An underwater inspection vehicle has a raked front leg on each side. This part stands out from the leg toward the vehicle's middle and gives a lamp something to hang from.

Distances are from the leg's axis, along the part:

- The leg is a 34.9 mm aluminium tube. The part meets it at 90°. The leg's upper bend, of 80 mm radius, starts 12.5 mm below the joint.
- A round lamp, 57 mm across and about 0.4 kg, lies under the part. One band clip, 12 mm wide and centred at 66 mm, goes round both. Allow for twice the lamp's weight when the vehicle is hoisted.
- A camera swings further inboard, so everything, end plug included, stays within 125 mm.
- The free end takes a glued plug.
- It lives in seawater.
- 24 a year.

The load is tiny: 8 N from the lamp, at about 50 mm from the leg's surface. Strength therefore doesn't set the size. What matters is a round seat for the clip and a sound joint to the leg.

I saw it from 25.4 mm tube in 6061 with a 3.2 mm wall and weld it on. The wall is thick enough to weld easily, and the bore takes the plug.

The end is notched to fit round the leg. The leg is already bending where they meet, so a notch of exactly its diameter would bind. I cut it to 35.5 mm, 0.6 over the leg, and the weld fills the difference.

The tube ends 105 mm from the leg's axis. That leaves 33 mm beyond the clip, and room for the plug's head before the camera's space begins.

CAD program (FreeCAD, mm):

```python
"""Stub."""

import FreeCAD as App
import Part
from FreeCAD import Vector

tube_d = 34.925
tube_wall = 3.175
rail_d = 25.4
skid_x = 185
stub_x = 80
stub_notch = tube_d + 0.6


def coped_tube(d, start, end, notch=tube_d):
    """A tube along X whose end fits round a frame tube on the Z axis."""
    base = Vector(start, 0, 0)
    axis = Vector(1, 0, 0)
    outer = Part.makeCylinder(d / 2, end - start, base, axis)
    bore = Part.makeCylinder(d / 2 - tube_wall, end - start, base, axis)
    cope = Part.makeCylinder(notch / 2, 2 * tube_d, Vector(0, 0, -tube_d))
    # Turn the seam to -X, so that the coped end stays one face
    cope.rotate(Vector(0, 0, 0), Vector(0, 0, 1), 180)
    return outer.cut(bore).cut(cope)


stub_span = (12, skid_x - stub_x)


def make_stub():
    return coped_tube(rail_d, *stub_span, stub_notch)


result = make_stub()
Part.show(result)
```
